- The left end of a rotary broom's frame: it holds the brush motor and one end of the hood.
- Datum: the brush's axis, x forward, z up, and the arm's outer face.
- Motor, from outside: pilot 82.55; two M10 bolts 106.4 apart, level with the axis. Peak torque 300 N m.
- Cross beam: 88.9 square, centred at x −347, z −20; its end meets the arm's inner face.
- Hood: a flat shelf rests 71 above the axis, on M10 bolts at x −244, −114 and 3, which lie 30 inboard.
- The rotating hub ends 12 inboard of the datum face.
- A hoist lifts the 172 kg broom by its corners.
- Pushed against a wall by the swing ram, the arm takes 2.7 kN sideways at the axis.
- Scrapes along kerbs. 40 a year.

The sideways push governs: 2.7 kN × 303 mm from the beam's face = 820 N m. A flat 6.35 web 155 deep has only 1,040 mm³ that way and would yield. Folding the lower edge outward into a skid 55 wide raises this to about 6,700 mm³, or 120 MPa. The L is lopsided, though, and bends askew, which brings the skid's edge to 145 MPa. The push also acts 87 above the skid and twists the arm with 235 N m, or 83 MPa of shear. Together that is about 205 MPa if the hood gives no help; S235 carries it, with little to spare below its 235. The skid's flat underside can also slide along a high kerb.

Everything else comes from the same blank, laser-cut and folded. Two ledges turn inward at the top to take the hood's shelf, interrupted where no bolt needs them. Beyond them, at the arm's two ends, eyes with 28 and 40 mm holes rise from the web for the hoist.

The motor sits in an 82.95 bore. At 6.35 thick the web leaves the hub about 6 of clearance. Holes close to a bend are drilled after folding, so that they stay round.

The model, in CadQuery:

```python
"""Left arm. Carries the brush motor on its SAE A pilot

Drawn in the machine's frame, with y pointing outboard: the brush's axis lies at x 2252, z 255, and the arm's outer face at y 945.
"""

import math
import cadquery as cq

T6 = 6.35
BEND_R = 8
CLEAR = {10: 11}
BRUSH = (2252, 255)
SIDE_ARM_Y, SIDE_ARM_X, SIDE_ARM_Z, SKID = 945, (1850, 2350), (171, 320), 55
SHELF_BOLTS_X, SHELF_BOLT_Y = (2008, 2138, 2255), 915
SAE_A_PILOT, SAE_A_BOLTS = 82.55, 106.4  # SAE J744 A, two-bolt flange
COVER_HALF = 872


def polar(r, a, about=(0, 0)):
    a = math.radians(a)
    return about[0] + r * math.cos(a), about[1] + r * math.sin(a)


SIDE_ARM_IN = SIDE_ARM_Y - T6
OUTER_R = BEND_R + T6


def ledge(a, b):
    """A ledge folded inward from the web's top, between x = a and x = b."""
    high = SIDE_ARM_Z[1]
    centre = (SIDE_ARM_IN - BEND_R, high - BEND_R)
    return (
        cq.Workplane("YZ", origin=(a, 0, 0))
        .moveTo(SIDE_ARM_Y, high - OUTER_R)
        .lineTo(SIDE_ARM_Y, centre[1])
        .threePointArc(polar(OUTER_R, 45, centre), (centre[0], high + T6))
        .lineTo(COVER_HALF + 10, high + T6)
        .lineTo(COVER_HALF + 10, high)
        .lineTo(centre[0], high)
        .threePointArc(polar(BEND_R, 45, centre), (SIDE_ARM_IN, centre[1]))
        .lineTo(SIDE_ARM_IN, high - OUTER_R)
        .close()
        .extrude(b - a)
    )


def side_arm():
    """The left arm: a web with two lifting eyes, a skid folded outward and two ledges folded inward."""
    (x0, x1), (low, high) = SIDE_ARM_X, SIDE_ARM_Z

    # web and skid
    centre = (SIDE_ARM_Y + BEND_R, low + BEND_R)
    arm = (
        cq.Workplane("YZ", origin=(x0, 0, 0))
        .moveTo(SIDE_ARM_IN, high)
        .lineTo(SIDE_ARM_IN, centre[1])
        .threePointArc(polar(OUTER_R, 225, centre), (centre[0], low - T6))
        .lineTo(SIDE_ARM_Y + SKID, low - T6)
        .lineTo(SIDE_ARM_Y + SKID, low)
        .lineTo(centre[0], low)
        .threePointArc(polar(BEND_R, 225, centre), (SIDE_ARM_Y, centre[1]))
        .lineTo(SIDE_ARM_Y, high)
        .close()
        .extrude(x1 - x0)
    )

    # ledges, with a relief notch in the web at each end
    for a, b in (
        (SHELF_BOLTS_X[0] - 48, SHELF_BOLTS_X[1] + 32),
        (SHELF_BOLTS_X[2] - 22, SHELF_BOLTS_X[2] + 22),
    ):
        notch = (
            cq.Workplane("XY", origin=((a + b) / 2, SIDE_ARM_Y - T6 / 2, high - OUTER_R))
            .rect(b - a + 2 * T6, 3 * T6)
            .extrude(2 * OUTER_R)
        )
        arm = arm.cut(notch).union(ledge(a, b))

    # lifting eyes
    face = cq.Workplane("XZ", origin=(0, SIDE_ARM_Y, 0))
    eyes = (
        (
            [(x0, high), (x0 + 85, high), polar(24, 55, (x0 + 24, high + 20)), (x0, high + 20)],
            (x0 + 24, high + 20), 24, 28,
        ),
        (
            [(x1 - 66, high), (x1, high), (x1, high + 38), (x1 - 66, high + 38)],
            (x1 - 33, high + 38), 33, 40,
        ),
    )
    for points, spot, r, d in eyes:
        arm = (
            arm.union(face.polyline(points).close().extrude(T6))
            .union(face.moveTo(*spot).circle(r).extrude(T6))
            .cut(face.moveTo(*spot).circle(d / 2).extrude(10, both=True))
        )

    shelf_bolts = (
        cq.Workplane("XY", origin=(0, 0, high))
        .pushPoints([(x, SHELF_BOLT_Y) for x in SHELF_BOLTS_X])
        .circle(CLEAR[10] / 2)
        .extrude(15, both=True)
    )
    return arm.cut(shelf_bolts)


MOTOR_EARS = [(BRUSH[0] + s * SAE_A_BOLTS / 2, BRUSH[1]) for s in (-1, 1)]

motor_face = cq.Workplane("XZ", origin=(0, SIDE_ARM_Y, 0))
result = (
    side_arm()
    .cut(motor_face.moveTo(*BRUSH).circle((SAE_A_PILOT + 0.4) / 2).extrude(15, both=True))
    .cut(motor_face.pushPoints(MOTOR_EARS).circle(11 / 2).extrude(15, both=True))
)
```
